On a drone's arm the speed controller sits in a plastic saddle, and its three motor leads pass down into the arm through a collar. The collar must be closed against rain and ash.

1. The collar's opening has round ends, measures 28.8 × 10.8 mm and is 6 mm deep.
2. The leads are 5.5 mm across and stand in a row along the opening, 8 mm apart, with the middle one at its centre.
3. The controller covers the top of the collar, so the seal must not stand above it.
4. It sees vibration but no load.
5. 320 are needed each year.

This is a small plug for a fixed opening, so I cut it from 4 mm foam sheet with the laser and glue it into the collar. At 4 mm it sits wholly within the 6 mm depth, clear of the controller.

The outline follows the collar with 0.2 mm to spare all round: 28.4 × 10.4 mm with round ends. It goes in flat, and the glue closes the gap.

At 8 mm pitch the leads leave 2.5 mm of foam between them, enough for three separate holes. Each hole is 4.5 mm, 1 mm less than its lead, so that the foam is squeezed by 0.5 mm all round. In a hole of the lead's own size the foam would only touch the lead, and the laser's kerf or vibration could open a way in for rain and ash. About 3 mm of foam remains at the sides of the holes and 4 mm at the ends.

CAD program (FreeCAD, mm):

```python
"""Phase seal."""

import FreeCAD as App
import Part
from FreeCAD import Vector

GLUE_GAP = 0.4  # on the diameter, in sintered and moulded sockets and round raw tube
TUBE_PORT = (32, 14)
PORT_PITCH = 8
PHASE_D = 5.5
LEAD_SQUEEZE = 1  # on the diameter: each hole is this much smaller than its lead
COLLAR_WALL = 1.4
PORT_SEAL_T = 4


def bore(shape, points, d, z0, z1):
    """Upright round holes from z0 to z1, in the given shape."""
    for x, y in points:
        shape = shape.cut(Part.makeCylinder(d / 2, z1 - z0, Vector(x, y, z0)))
    return shape


def slot(length, width):
    """Face of a slot along x, centred on the origin, with its overall length."""
    r = width / 2
    x = length / 2 - r
    return Part.Face(Part.Wire([
        Part.LineSegment(Vector(-x, -r, 0), Vector(x, -r, 0)).toShape(),
        Part.Arc(Vector(x, -r, 0), Vector(x + r, 0, 0), Vector(x, r, 0)).toShape(),
        Part.LineSegment(Vector(x, r, 0), Vector(-x, r, 0)).toShape(),
        Part.Arc(Vector(-x, r, 0), Vector(-x - r, 0, 0), Vector(-x, -r, 0)).toShape(),
    ]))


PORT_ROOM = [size - GLUE_GAP - 2 * COLLAR_WALL for size in TUBE_PORT]
leads = (PHASE_D, PHASE_D, PHASE_D)

seal = slot(*[size - GLUE_GAP for size in PORT_ROOM]).extrude(Vector(0, 0, PORT_SEAL_T))
for i, d in enumerate(leads):
    seal = bore(seal, [(PORT_PITCH * (i - 1), 0)], d - LEAD_SQUEEZE, 0, PORT_SEAL_T)

result = seal
Part.show(result)
```
